Water and cutting oil must stay out of a motor's connector box, which stands on a flat aluminium face; this is the seal between the two, 20,000 a year. About the box's centre, metal feet hold a gap of 0.8 mm inside a circle of 66 mm, the box is 55 mm wide, and its opening is a 59 mm circle cut to 48 mm wide with rounded corners, which the seal must leave free. The box's M3 screws lie outside the circle, 36 mm from the centre.

A flat face and a fixed gap call for a flat gasket. NBR stands the oil, and a steel-rule die cuts the outline from sheet in one stroke.

The sheet is 1 mm thick, so the 0.8 mm gap squeezes it by a fifth, however hard the screws are pulled. The outside is a 65.4 mm circle cut to 55 mm wide, which leaves 0.3 mm to the four feet that place it. The inside follows the box's opening. That leaves a band 3.5 mm wide at the sides and 3.2 mm at the ends. The screws pass outside it, so the gasket has no holes that could leak or tear.

CAD program (CadQuery, mm):

```python
"""Box gasket."""

import cadquery as cq

BOX_SCREWS = (44, 57)
BOX_EAR = 5.5
DRUM_D = 64
DRUM_W = 53
BOX_WALL = 2.5
GASKET_T = 1
GASKET_D = 65.4


def drum_outline(inset):
    return (
        cq.Workplane("XY")
        .circle(DRUM_D / 2 - inset)
        .extrude(GASKET_T)
        .intersect(
            cq.Workplane("XY").rect(DRUM_W - 2 * inset, 2 * DRUM_D).extrude(GASKET_T)
        )
        .edges("|Z")
        .fillet(10 - inset)
    )


BOX_PLATE = (BOX_SCREWS[0] + 2 * BOX_EAR, BOX_SCREWS[1] + 2 * BOX_EAR)

gasket = (
    cq.Workplane("XY")
    .circle(GASKET_D / 2)
    .extrude(GASKET_T)
    .intersect(cq.Workplane("XY").rect(*BOX_PLATE).extrude(GASKET_T))
    .edges("|Z")
    .fillet(3)
    .cut(drum_outline(BOX_WALL))
)

result = gasket
```
